Can you design the mount that holds the shaft end of a drive motor on a robot's steel deck? Two a year, and I'd like one shape for left and right.

Motor: 108 across, shaft level, axis 97 mm above the deck. Its face has a 35 mm boss 4 high, four M6 threads on a 90 circle at 45°, and eight 10 mm air holes on a 70 circle, the first at 22.5°. From that face, inboard: deck holes for M6 at 29 and 49, each 34 either side of the axis; belt centre at 38.5; a frame rail at 72.

The belt pulls the shaft sideways with up to 400 N. To fit and tighten it, the motor must move 7 mm one way and 6 the other, square to the shaft. Two 5 mm side ribs, 55 deep and 56 high, get welded in afterwards.

The mount must hold the motor's face square, let air in and slide to set the belt. An angle in 5 mm S235 does all three: laser cut with its holes and slots, then bent to an inside radius of 5.

The upright is 124 wide with a round top of radius 62, so it covers the 108 motor. The boss sits in a 35.3 hole, which centres it. Eight 10 mm holes line up with the motor's own air holes, and an outer ring of 7 mm holes lightens the plate.

The foot points inboard under the belt and is 60 long, 12 short of the rail. Its four slots allow 7 mm either way. The belt's 400 N acts 97 up, over bolts 68 apart: 571 N on two bolts, under 300 N each.

The ribs close the open sides against twisting. Everything is symmetrical about the motor's axis, so one shape fits both sides.

The part in CadQuery (millimetres):

```python
"""Motor mount. The motor seats on x = 0; the foot points inboard, to +x."""

import cadquery as cq

SIDES = (-1, 1)
CLEAR = {3: 3.4, 4: 4.5, 5: 5.5, 6: 6.6, 8: 9, 10: 11}
PLATE_T, BASE_Z = 5, 19
DECK_Z = BASE_Z + PLATE_T
MOTOR_Z = 121
MOTOR_BOSS_D = 35
MOTOR_PCD = 90
VENT_D, VENT_PCD, VENT_COUNT = 10, 70, 8  # in line with the motor's air holes
MOUNT_R, MOUNT_FOOT, MOUNT_BEND_R, MOUNT_RIM_HOLE_D, MOUNT_RIM_PCD = 62, 60, 5, 7, 102
MOUNT_H = MOTOR_Z - DECK_Z
MOUNT_BOSS_HOLE = MOTOR_BOSS_D + 0.3
MOUNT_BOLT_X, MOUNT_BOLT_Y = (29, 49), 34  # from the motor's face and axis
MOUNT_SLACK, MOUNT_TAKE_UP = 8, 6  # their sum is the slots' travel, 7 either way: back to take the belt, forward to tighten it


def bent_section(t, r, foot, height):
    """An angle bent from plate: the upright stands on x = 0, the foot lies on y = 0 and points to +x."""
    return (
        cq.Sketch()
        .polygon([(0, 0), (foot, 0), (foot, t), (t, t), (t, height), (0, height), (0, 0)])
        .vertices(cq.selectors.NearestToPointSelector((t, t, 0)))
        .fillet(r)
        .reset()
        .vertices(cq.selectors.NearestToPointSelector((0, 0, 0)))
        .fillet(r + t)
        .reset()
    )


def mount_face():
    """The mount's upright, from the deck up: boss hole, screw holes, a ring of vents and an outer ring of holes to save weight."""
    vent_angle = 180 / VENT_COUNT
    return (
        cq.Workplane("YZ", origin=(0, 0, MOUNT_H))
        .moveTo(-MOUNT_R, -MOUNT_H)
        .lineTo(MOUNT_R, -MOUNT_H)
        .lineTo(MOUNT_R, 0)
        .threePointArc((0, MOUNT_R), (-MOUNT_R, 0))
        .close()
        .moveTo(0, 0)
        .circle(MOUNT_BOSS_HOLE / 2)
        .polarArray(MOTOR_PCD / 2, 45, 360, 4)
        .circle(CLEAR[6] / 2)
        .polarArray(VENT_PCD / 2, vent_angle, 360, VENT_COUNT)
        .circle(VENT_D / 2)
        .polarArray(MOUNT_RIM_PCD / 2, vent_angle, 360, VENT_COUNT)
        .circle(MOUNT_RIM_HOLE_D / 2)
    )


def mount_slots():
    """The foot's slots, as seen from above."""
    return (
        cq.Workplane("XY")
        .pushPoints([(x, s * MOUNT_BOLT_Y) for x in MOUNT_BOLT_X for s in SIDES])
        .slot2D(MOUNT_SLACK + MOUNT_TAKE_UP + CLEAR[6], CLEAR[6], 90)
    )


result = (
    cq.Workplane("XZ")
    .placeSketch(bent_section(PLATE_T, MOUNT_BEND_R, MOUNT_FOOT, MOUNT_H + MOUNT_R + 1))
    .extrude(2 * MOUNT_R, both=True)
    .intersect(mount_face().extrude(MOUNT_FOOT))
    .cut(mount_slots().extrude(PLATE_T))
)
```
